A toy robot's arm hangs on a steel wire of Ø2.0 with a knurled end, bevelled over its last 0.3 mm, and this piece closes that end so that the arm cannot slide off, while it shows as a bright button on the shoulder. Measured from the arm's outer face, which has a Ø2.1 hole, the wire stands out 1.65 mm; the arm must keep 0.15 mm of end play however hard the piece is fitted, and the piece must stay on under a pull of 70 N. Fingers touch it, and 16,000 are needed a year.

The end play should not depend on the fitter's hand, so the bore is blind and its floor is the stop. It is 1.5 mm deep: the wire's 1.65 mm less 0.15 mm of play.

The bore is Ø1.94 for the Ø2.0 wire, with a small countersink to start it. Between countersink and bevel about 1.05 mm of length grips, which is 6.4 mm² of wall. At an assumed 100 MPa of pressure and a friction of 0.15 that holds some 95 N before the knurl helps; a pull test has to confirm it.

Brass C260 heads well and needs no plating to look right. A button of Ø4.6 × 2.0 mm covers the Ø2.1 hole amply and leaves 0.5 mm over the bore. Its outer edge is rounded to 1.4 mm for fingers, and the bore is formed in the same heading operation.

The part in build123d (millimetres):

```python
"""Shoulder cap."""

from build123d import *

ARM_WIRE = 2.0
ARM_TIGHT = 0.06
CAP_D, CAP_H, CAP_BORE = 4.6, 2.0, 1.5              # the capped robot's brass buttons


def outline(*corners):
    """A face through corners (u, v) or (u, v, radius)."""
    with BuildSketch(mode=Mode.PRIVATE) as shape:
        Polygon(*(c[:2] for c in corners), align=None)
        for u, v, r in (c for c in corners if len(c) == 3 and c[2]):
            fillet(shape.vertices().sort_by_distance((u, v, 0))[0], r)
    return shape.sketch


def turned(*profile):
    """A solid of revolution about Z from corners (radius, z) or (radius, z, fillet)."""
    return Solid.revolve(Plane.XZ * outline(*profile).face(), 360, Axis.Z)


def blind_bore(depth):
    r = (ARM_WIRE - ARM_TIGHT) / 2
    return [(0, depth), (r, depth), (r, 0.15), (r + 0.15, 0)]


with BuildPart() as cap:
    add(turned(*blind_bore(CAP_BORE), (CAP_D / 2, 0, 0.3), (CAP_D / 2, CAP_H, 1.4), (0, CAP_H)))

result = cap.part
```
